A robot's sack gripper has a frame that stays still while the cup below it turns. The frame's lower end rests on the still housing of a rotary union. This part joins the two.

Datum: the head's axis, in the top face of the union.
- Union: a neck of 104 mm rises through this part; four M8 threads at 60 mm radius, on the x and y axes, screwed from above.
- Frame: four 40 mm square posts stand on top at (±62, ±70), each with an M8 thread in its end.
- A 42 mm hose leaves the union toward the post at (62, -70), its axis 27 mm below the datum.
- Valves hang above, out to 115 mm in x; sacks from below must not strike them.
- Load: about 100 N of hose pull and the frame's few kilograms.

400 a year.

It is a flat joint with a central hole, so a 10 mm plate of 6061, milled, tumbled and anodised. The load is small; ten millimetres gives the screws something to clamp.

The bore is 104 mm and slides over the union's neck, which centres the whole frame. Four 9 mm holes on 60 mm radius take the union's screws.

The posts are screwed from below, and there the hose gets in the way. Its top lies only 6 mm under the plate, and an M8 head is 8 mm high. I sink the heads 5 mm, so they stand out by 3 and the hose passes. Five millimetres remain beneath them.

The outline is 250 x 210 mm with 12 mm corners. At 125 mm from the axis it reaches past the valves at 115, so the plate shields them from a sack coming up from below.

The part in CadQuery (millimetres):

```python
"""Lower head plate, drawn upside down: z points down, the posts stand on the face z = 0, and the union's top face, the datum, lies at z = 10."""

import cadquery as cq

LEAD = 0.8  # lead-in chamfer of seats
CLEAR = {3: 3.4, 4: 4.5, 5: 5.5, 6: 6.6, 8: 9, 10: 11, 12: 13.5, 20: 22}
SINK = {3: 6.5, 4: 8, 5: 10, 6: 11, 8: 15, 10: 18, 12: 20, 20: 40}

HEAD_PLATE_T = 10
POSTS = [(-62, -70), (62, -70), (62, 70), (-62, 70)]
LOWER_PLATE_SIZE = (250, 210)
NECK_D = 104
STATOR_SCREWS = [(60, 0), (0, 60), (-60, 0), (0, -60)]
POST_SINK = 5  # the hose passes under one of these screws

plate = (
    cq.Workplane("XY")
    .box(*LOWER_PLATE_SIZE, HEAD_PLATE_T, centered=(True, True, False))
    .edges("|Z")
    .fillet(12)
)

plate = (
    plate.faces(">Z")
    .workplane(origin=(0, 0, 0))
    .hole(NECK_D)
    .faces(">Z")
    .edges(cq.selectors.RadiusNthSelector(-1))
    .chamfer(LEAD)
)

plate = (
    plate.faces(">Z")
    .workplane(origin=(0, 0, 0))
    .pushPoints(POSTS)
    .cboreHole(CLEAR[8], SINK[8], POST_SINK)
    .faces(">Z")
    .workplane(origin=(0, 0, 0))
    .pushPoints(STATOR_SCREWS)
    .hole(CLEAR[8])
)

result = plate
```
